A cuff's tongue sits between two cheeks, and one pin has to serve as its pivot, its slider and its clamp. The cheeks measure 24 mm over their outsides. The pin runs in slots 6.2 mm wide through both, and in a 6 mm hole in the tongue. On the far side come a washer of 1.6 mm and an M6 lock nut 7 mm high.

The nut is tightened to 6 N m, for a pull of 5 kN, and eased often when settings change. The pin must not spin with the nut, so give it something a hand tool can hold from its own end. Side load is up to 1.4 kN at each cheek. The cheeks are hard aluminium; sweat gets in. We use twelve a year.

The pull governs: 5 kN on the M6 thread's 20.1 mm² is 249 MPa, and the nut is worked again and again. Quenched and tempered 42CrMo4 has ample margin for that; the side load adds only about 50 MPa of shear.

The head is 12 mm across. Over a 6.2 mm slot it still bears on about 42 mm², so the cheek sees 119 MPa, which hard aluminium stands. It is 5 mm thick, to hold a 4 mm hexagon socket 2.8 mm deep, broached from a drilled hole, for the key that stops it turning.

Cheeks, washer and nut add up to 32.6 mm, so the shank is 34 mm and the thread comes fully through the nut's locking ring. The last 11 mm are threaded, which starts 1 mm inside the cheek and lets the nut close fully. The plain part is 5.97 mm, so it slips through the tongue. Turned from bar, then zinc plated.

The model, in OpenSCAD:

```openscad
// Cuff pin. Origin under the head; its end carries M6. Tightened to 6 N m with a key, it locks the cuff against 13 N m.

$fn = 96;

DRILL_POINT = 140;
SLIDING = 0.06;
CUFF_PIN_D = 6;
CUFF_PIN_HEAD_D = 12;
CUFF_PIN_HEAD_T = 5;
CUFF_PIN_L = 34;
CUFF_PIN_THREAD_L = 11;
CUFF_PIN_SOCKET = 4;
CUFF_PIN_SOCKET_DEPTH = 2.8;
eps = 0.01;

// A hole down from z = 0, with a drill's point.
module hole(d, depth) {
    point = d / 2 / tan(DRILL_POINT / 2);
    rotate_extrude()
        polygon([[0, eps], [0, -depth - point], [d / 2, -depth], [d / 2, eps]]);
}

// A solid of revolution about z from (diameter, z) corners.
module turned(profile) {
    rotate_extrude()
        polygon([for (p = profile) [p[0] / 2, p[1]]]);
}

module hexagon(flats) {
    circle(r = flats / 2 / cos(30), $fn = 6);
}

// A hexagon socket, broached from a hole that leaves room for the chips.
module key_socket(flats, depth) {
    translate([0, 0, -depth])
        linear_extrude(depth + eps)
            hexagon(flats);
    hole(flats + 0.1, depth + 0.2);
}

d = CUFF_PIN_D - SLIDING / 2;
threaded = CUFF_PIN_THREAD_L - CUFF_PIN_L;

difference() {
    turned([
        [0, CUFF_PIN_HEAD_T],
        [CUFF_PIN_HEAD_D - 3, CUFF_PIN_HEAD_T],
        [CUFF_PIN_HEAD_D, CUFF_PIN_HEAD_T - 1.5],
        [CUFF_PIN_HEAD_D, 0],
        [d, 0],
        [d, threaded + 1],
        [CUFF_PIN_D, threaded],
        [CUFF_PIN_D, 0.8 - CUFF_PIN_L],
        [CUFF_PIN_D - 1.6, -CUFF_PIN_L],
        [0, -CUFF_PIN_L]
    ]);
    translate([0, 0, CUFF_PIN_HEAD_T])
        key_socket(CUFF_PIN_SOCKET, CUFF_PIN_SOCKET_DEPTH);
}
```
